Under a firefighting drone hangs a can for 0.4 kg of small kit. Datum: the can's axis and its upper rim.

- It hangs from a lid that is 150 mm across at the rim, with a spigot of 146.4 mm that reaches 12 mm down inside. Four M3 button screws enter the spigot radially, 6 mm below the rim, 90 degrees apart.
- The ground is 182 mm below the rim, and at least 40 mm must stay free for grass and stones.
- Three arms beside the can swing down in use. Their nearest faces then hang 75.7 mm from the axis.

Flight loads reach 3 g. The can meets rain, powder and the odd knock on landing. Sixty are needed a year.

With 0.4 kg at 3 g the can carries only about 12 N, so the wall can be as thin as handling allows. I print it in PA12 with a 1.6 mm wall: no tool, and the nylon gives under a knock.

It is a plain pot, 150 mm across to match the lid. The swinging arms allow hardly more, leaving 0.7 mm. The bore of 146.8 mm slides over the spigot with 0.2 mm all round. Four 3.4 mm holes, 6 mm below the rim, take the screws. With the can's own 0.12 kg they hold about 15 N at 3 g, so each carries about 4 N.

At 132 mm deep it holds some two litres and stays 50 mm off the ground. The bottom edge is rounded to 6 mm, so that it slides off a stone.

The part in build123d (millimetres):

```python
"""Canister. The origin is on the axis at the underside, z up; the brief's datum, the upper rim, is at z = 132."""

from math import cos, radians, sin
from build123d import *

CAN_D = 150
CAN_H = 132
CAN_EDGE = 6
CAN_WALL = 1.6
LID_SPIGOT = 12
CLEAR = {2.5: 2.9, 3: 3.4, 4: 4.5, 6: 6.6}
UP, DOWN = (Align.CENTER, Align.CENTER, Align.MIN), (Align.CENTER, Align.CENTER, Align.MAX)
CUT = Mode.SUBTRACT


def circle_of(d, count, start=0):
    return [(d / 2 * cos(radians(start + k * 360 / count)), d / 2 * sin(radians(start + k * 360 / count))) for k in range(count)]


def facing(origin, normal):
    return Plane(origin, z_dir=normal)


def bore(d, depth):
    Cylinder(d / 2, depth, align=DOWN, mode=CUT)


CAN_SCREWS = [facing((x, y, CAN_H - LID_SPIGOT / 2), (x, y, 0)) for x, y in circle_of(CAN_D, 4, 45)]

with BuildPart() as can:
    Cylinder(CAN_D / 2, CAN_H, align=UP)
    fillet(can.edges().sort_by(Axis.Z)[0], CAN_EDGE)
    offset(amount=-CAN_WALL, openings=can.faces().sort_by(Axis.Z)[-1])
    with Locations(CAN_SCREWS):
        bore(CLEAR[3], 2 * CAN_WALL)

result = can.part
```
